Inside a robot's turning shoulder spindle, a pair of 55 x 72 x 9 bearings with ground spacers has to be clamped from below by its outer rings. Measured from the spindle's lower face, z up, the lower bearing starts at z = 3 in a 72 mm bore, its outer ring spans 61 to 72 mm, and the spindle has six M3 threads, 7 deep, on a 78 mm circle. A rotor of 84 mm bore is bonded round the spindle with its lower face at z = 0; a fixed 60 mm shoulder passes through the middle, and a fixed flange 88 mm across lies at z = -7. The arm's tilt and its belt load a bearing with up to 520 N. The yearly number is 300.

The ring must bear on the bearing before it meets the spindle, or the pair stays loose. So a spigot reaches up to the bearing at z = 3, and the flange round it stands 0.2 mm clear of the spindle's face. The gap is small, so screws tightened crosswise to 0.4 N m barely bend the flange. They give about 0.4 / (0.2 × 0.003) = 670 N each, 4 kN in all, over seven times the load on a bearing.

I turn it from 303 tube. The 65 mm bore presses on the outer ring only and clears the fixed shoulder by 2.5 mm. The spigot is 71.9 mm, an easy fit in the bore.

The flange ends at z = -5, and countersunk heads keep its underside flat, 2 mm over the fixed flange. At 90 mm it also reaches 3 mm under the rotor, which then cannot slide down if its bond lets go.

CAD program (build123d, mm):

```python
"""Spindle ring."""

import math
from dataclasses import dataclass
from build123d import *

EDGE = 0.4
OUTER_BEARING = (55, 72, 9)
OUTER_LIP_D = 65
OUTER_BEARING_Z = 563
SPINDLE_Z = 560
SPINDLE_RING_R = 39
RING_NIP = 0.2  # the gap under a thin ring or cap, which bears on its bearing only; its screws go in crosswise, M3 to 0.4 N m and M2.5 to 0.25
CLEARANCE = {2: 2.4, 2.5: 2.9, 3: 3.4, 4: 4.5, 5: 5.5, 6: 6.6, 8: 9}
FLAT_HEAD, DRILL_POINT = 2.24, 140


def polar(r, angle, about=(0, 0)):
    return about[0] + r * math.cos(math.radians(angle)), about[1] + r * math.sin(math.radians(angle))


def circle_of(r, count, start=0, about=(0, 0)):
    return [polar(r, start + 360 * k / count, about) for k in range(count)]


def on_underside(z, points):
    return [Pos(x, y, z) * Rot(180, 0, 0) for x, y in points]


def spun(points):
    """The solid that an outline of (radius, z) sweeps about Z."""
    return Solid.revolve(Face(Wire.make_polygon([(r, 0, z) for r, z in points])), 360, Axis.Z)


@dataclass
class Holes:
    """A row of a hole table. Each place lies in the mouth, with its z out of the metal."""

    name: str
    places: list
    d: float
    depth: float
    through: bool = False
    thread: float = 0
    thread_depth: float = 0
    reamed: bool = False
    counterbore: tuple = ()
    countersink: float = 0
    seat: float = 0

    def cutter(self):
        r, steps = self.d / 2, []
        if self.counterbore:
            wide, deep = self.counterbore
            steps = [(wide / 2, 0), (wide / 2, -deep), (r, -deep)]
        elif self.countersink:
            steps = [(self.countersink / 2, 0), (r, r - self.countersink / 2)]
        elif self.thread and self.through:
            r = self.thread / 2
        elif self.thread:
            steps = [(self.thread / 2, 0), (self.thread / 2, -self.thread_depth), (r, -self.thread_depth)]
        point = 0 if self.through else r / math.tan(math.radians(DRILL_POINT / 2))
        mouth, *steps = steps or [(r, 0)]
        return spun([(0, 0.2), (mouth[0], 0.2), mouth, *steps, (r, -self.depth), (0, -self.depth - point)])

    def seats(self, at=Location()):
        """Where the screws' heads bear, with the piece standing at that place."""
        return [at * p * Pos(0, 0, -self.seat) for p in self.places]


def countersunk(name, places, m, depth, sunk=0.05):
    return Holes(name, places, CLEARANCE[m], depth, True, countersink=round(FLAT_HEAD * m + 2 * sunk, 2), seat=sunk)


def table(*rows):
    return {row.name: row for row in rows}


def drill(holes):
    """Cuts a hole table into the piece that is being built."""
    for row in holes.values():
        with Locations(row.places):
            add(row.cutter(), mode=Mode.SUBTRACT)


def corners(sketch, outer=True):
    """The outer or the inner corners of a sketch; where the outline runs on smoothly there is none."""
    found = []
    for face in sketch.faces():
        for vertex in face.vertices():
            here = Vector(*vertex)
            ways = [e % 0 if (e @ 0 - here).length < 1e-4 else -(e % 1) for e in face.edges() if min((e @ t - here).length for t in (0, 1)) < 1e-4]
            between = sum(ways, Vector())
            if len(ways) == 2 and between.length > 0.02 and face.is_inside(here + between.normalized() * 0.05) == outer:
                found.append(vertex)
    return found


def half_section(profile, edge=EDGE):
    """A turned piece's half section from its corners (diameter, z). Outer corners are chamfered by edge, or by a third
    number; a negative one is a radius."""
    points = [(p[0] / 2, p[1]) for p in profile]
    with BuildSketch() as section:
        with BuildLine():
            Polyline(*points, close=True)
        make_face()
        outer = [Vector(*v) for v in corners(section.sketch) if v.X > 0]
        for point, corner in zip(points, profile):
            size = corner[2] if len(corner) > 2 else edge * any((v - Vector(point)).length < 1e-4 for v in outer)
            vertex = section.vertices().sort_by_distance(point)[0]
            if size > 0:
                chamfer(vertex, size)
            elif size < 0:
                fillet(vertex, -size)
    return Plane.XZ * section.sketch


SPINDLE_RING_D, SPINDLE_RING_T, RING_SPIGOT, RING_REACH = 90, 5, OUTER_BEARING[1] - 0.1, OUTER_BEARING_Z - SPINDLE_Z
SPINDLE_RING = [(OUTER_LIP_D, -SPINDLE_RING_T), (SPINDLE_RING_D, -SPINDLE_RING_T), (SPINDLE_RING_D, -RING_NIP), (RING_SPIGOT, -RING_NIP), (RING_SPIGOT, RING_REACH), (OUTER_LIP_D, RING_REACH)]
SPINDLE_RING_HOLES = table(countersunk("Screws", on_underside(-SPINDLE_RING_T, circle_of(SPINDLE_RING_R, 6)), 3, SPINDLE_RING_T))
profile = SPINDLE_RING
holes = SPINDLE_RING_HOLES
edge = EDGE

with BuildPart() as piece:
    revolve(half_section(profile, edge), Axis.Z)
    drill(holes or {})

result = piece.part
```
